- Job: join a swivel drive's output shaft to an exchangeable robot tool, which must return to the same position and fit one way only.
- Datum: the tool face, on the shaft's axis.
- Shaft: 25 mm journal, key 8 x 7 x 20 mm to DIN 6885 A, 4 mm deep in the shaft. Its end lies 3.8 mm behind the face and takes an M10 screw with a 34 x 3 mm washer. A shim on the shaft, 28 mm behind the face, is the shoulder.
- Drive cover: 44 mm opening; its front lies 21 mm behind the face.
- Tool plate: 7.94 mm thick, 24 mm centre hole, four 9 mm holes on an 80 mm square, and two 6.02 mm dowel holes on one line through the axis, 40 mm to one side and 32 mm to the other. This line is parallel to two sides of the square and at right angles to the key's direction: seen from the tool with the key up, the 40 mm hole is on the right.
- Loads: 56 N m of torque, reversing; up to 194 N m of tilt, from 360 N on the tool 540 mm off the axis.
- Yearly need: 12.

The key decides the material. Its 12 mm of straight flank bears on about 3.7 mm of hub, 13.7 mm from the axis: 56 N m / 13.7 mm / 44 mm² is about 93 MPa, reversing in every cycle. 7075-T6 leaves about five times that to yield, 6061-T6 under three.

The part is milled from plate, hub first, and the keyway is broached right through. A 42 mm hub passes the cover's opening with 1 mm all round and rests on the shim. The flange is 100 x 100 x 16 mm, so 5 mm stays free in front of the cover.

The M8 holes are threaded through the full 16 mm, because the tool comes off often. Tilt puts only about 194 / (2 x 0.08) = 1200 N on each screw.

Two dowels are pressed 9 mm deep into 5.98 mm holes. Their unlike distances allow one position only. A 36 mm recess, 3.5 mm deep, sinks the washer below the tool face.

The part in FreeCAD (millimetres):

```python
"""Tool flange."""

import FreeCAD as App
import Part
from FreeCAD import Vector

X, Z = Vector(1, 0, 0), Vector(0, 0, 1)
BOTH = (-1, 1)  # the two signs
DRILL_POINT = 0.3  # length of a 118 degree point over its diameter
LEAD_IN = 0.5
DOWEL_D = 6
PRESS = 0.02
BEARINGS = {"6004": (20, 42, 12, 27), "6205": (25, 52, 15, 33.6)}  # bore, outside, width, inner ring
SHIM = 1
RACK_Y = 112
FRONT_BEARING_AT = 14
FLANGE_W, FLANGE_T, FLANGE_Y, HUB_D, FLANGE_SINK = 100, 16, 170, 42, 3.5
FLANGE_SCREW, FLANGE_DOWEL, TOOL_DOWELS = 40, 9, (-40, 32)  # tool face 100 x 100, four M8, two 6 mm dowels at unlike radii: it fits one way only
KEY_W = 8
KEY_H = 7
KEY_SEAT = 4


def square(half):
    return [(a * half, b * half) for a in BOTH for b in BOTH]


def drilled(*wall):
    """A stepped hole down from z = 0, as (diameter, depth) along its wall."""
    points = [(0, 0), *wall] + ([(0, wall[-1][1])] if wall[-1][0] else [])
    profile = [Vector(d / 2, 0, -depth) for d, depth in points]
    face = Part.Face(Part.makePolygon(profile + [profile[0]]))
    return face.revolve(Vector(0, 0, 0), Z, 360)


def through(d, length):
    return drilled((d, 0), (d, length))


def seat(d, depth):
    """A reamed or bored hole with its lead-in."""
    return drilled((d + 2 * LEAD_IN, 0), (d, LEAD_IN), (d, depth))


def dowel_hole(depth, d=DOWEL_D - PRESS):
    core = round(d) - 0.2
    return drilled((d + 2 * LEAD_IN, 0), (d, LEAD_IN), (d, depth), (core, depth), (core, depth + 1), (0, depth + 1 + DRILL_POINT * core))


PINION_D = BEARINGS["6205"][0]
HUB_L = FLANGE_Y - RACK_Y - FRONT_BEARING_AT - BEARINGS["6205"][2] - SHIM
HUB_BORE, KEYWAY_TO = PINION_D + 0.02, PINION_D / 2 + KEY_H - KEY_SEAT + 0.3


def make_tool_flange():
    plate = Part.makeBox(FLANGE_W, FLANGE_W, FLANGE_T, Vector(-FLANGE_W / 2, -FLANGE_W / 2, -FLANGE_T))
    corners = [e for e in plate.Edges if e.BoundBox.ZLength > FLANGE_T / 2]
    plate = plate.makeFillet(10, corners)
    hub = Part.makeCylinder(HUB_D / 2, HUB_L, Vector(0, 0, -HUB_L))
    flange = plate.fuse(hub).removeSplitter()

    bore = seat(HUB_BORE, HUB_L)
    bore.Placement = App.Placement(Vector(0, 0, -HUB_L), App.Rotation(X, 180))
    cuts = [
        bore,
        through(36, FLANGE_SINK),
        Part.makeBox(KEYWAY_TO, KEY_W, HUB_L, Vector(0, -KEY_W / 2, -HUB_L)),
    ]
    for x, y in square(FLANGE_SCREW):
        cuts.append(through(8, FLANGE_T).translated(Vector(x, y, 0)))
    for y in TOOL_DOWELS:
        cuts.append(dowel_hole(FLANGE_DOWEL).translated(Vector(0, y, 0)))
    for tool in cuts:
        flange = flange.cut(tool)
    return flange.removeSplitter()


result = make_tool_flange()
Part.show(result)
```
